Four thrusters drive a submarine. In each, this shaft links a gearbox to the propeller. z counts from the housing's end shoulder, positive toward the propeller.

- Gearbox: hollow hub, 25 mm bore, z = −96 to −51, key 8 × 7 × 32 DIN 6885. The motor's shaft ends at z = −99.
- Bearings: two 7206 (30 × 62 × 16), at z = −46 to −30 and −22 to −6. They take thrust both ways.
- Seals: two lips for a 28 mm shaft, between z = 15 and 31.
- Propeller: bronze hub, 25 mm bore, z = 36 to 86, same key, held by one axial M10 screw.
- Torque: 35 N m rated, 85 N m peak, either way, at 1,200 rpm. Thrust: up to 1.8 kN.
- Oil inside the first seal, sea water outside.
- Four a year.

The outer end runs wet beside bronze, so the shaft is 316, turned from bar, with bearing seats and seal land ground.

Diameters step down from a 38 mm collar between the bearings: 30 mm seats, then the 28 mm seal land, then 25 mm for the propeller. Seals and bearings thus slide on over smaller steps. Either inner ring can push on the collar, so thrust passes both ways; 1.8 kN on 427 mm² is 4 MPa.

Both ends have a slot 4 mm deep for the same key. Counting only a 21 mm core there, with the M10 screw's hole in it, 85 N m gives 49 MPa in torsion. The key presses on the slot with 6.8 kN over 24 × 4 mm, or 71 MPa, against a yield of 205 MPa.

The shaft stops at z = 85, 1 mm inside the hub, so the axial screw clamps the propeller and not the shaft's end. At the other end it stops at −90, clear of the motor's shaft.

CAD program (CadQuery, mm):

```python
"""Propeller shaft."""

import cadquery as cq

HUB_Z = (36, 86)
SHAFT_D = 25
SEAL_D = 28
JOURNAL_D = 30
BIG_BEARING = (JOURNAL_D, 62, 16)
KEY = (8, 7, 32)
KEY_Z = 56
GEAR_KEY_Z = -70
PROP_BEARINGS_Z = (-22, -46)
PITCH = {10: 1.5}
GRIP = 0.01
EDGE = 0.5
SHAFT_START = GEAR_KEY_Z - 20
SHAFT_END = HUB_Z[1] - 1
PROPELLER_SHAFT_KEYS = [(SHAFT_D, KEY, KEY_Z), (SHAFT_D, KEY, GEAR_KEY_Z)]


def key_floor(d, key):
    return d / 2 - (key[1] + 1) // 2


def key_slot(d, key, z):
    """A key's slot for a shaft along Z, on its +X side."""
    return (
        cq.Workplane("YZ", origin=(key_floor(d, key), 0, z))
        .slot2D(key[2] + 0.1, key[0], 90)
        .extrude(d)
    )


def make_propeller_shaft():
    shaft_r = (SHAFT_D - 0.02) / 2
    journal_r = (JOURNAL_D + GRIP) / 2
    seal_r = SEAL_D / 2
    collar_r = 38 / 2
    gear_z = PROP_BEARINGS_Z[1] - 2
    collar_z = PROP_BEARINGS_Z[1] + BIG_BEARING[2]
    bearing_z = PROP_BEARINGS_Z[0]

    # half section (r, z), with its sharp edges broken
    points = [
        (0, SHAFT_START),
        (shaft_r - EDGE, SHAFT_START),
        (shaft_r, SHAFT_START + EDGE),
        (shaft_r, gear_z),
        (journal_r - EDGE, gear_z),
        (journal_r, gear_z + EDGE),
        (journal_r, collar_z),
        (collar_r - EDGE, collar_z),
        (collar_r, collar_z + EDGE),
        (collar_r, bearing_z - EDGE),
        (collar_r - EDGE, bearing_z),
        (journal_r, bearing_z),
        (journal_r, -4 - EDGE),
        (journal_r - EDGE, -4),
        (seal_r, -4),
        (seal_r, HUB_Z[0] - EDGE),
        (seal_r - EDGE, HUB_Z[0]),
        (shaft_r, HUB_Z[0]),
        (shaft_r, SHAFT_END - EDGE),
        (shaft_r - EDGE, SHAFT_END),
        (0, SHAFT_END),
    ]
    shaft = cq.Workplane("XZ").polyline(points).close().revolve(360, (0, 0), (0, 1))

    # tapped M10 hole in the end: thread, then the core drilled three pitches deeper
    end = cq.Workplane("XY", origin=(0, 0, SHAFT_END))
    shaft = shaft.cut(end.circle(10 / 2).extrude(-22))
    shaft = shaft.cut(end.circle((10 - PITCH[10]) / 2).extrude(-(22 + 3 * PITCH[10])))

    for d, key, z in PROPELLER_SHAFT_KEYS:
        shaft = shaft.cut(key_slot(d, key, z))
    return shaft


result = make_propeller_shaft()
```
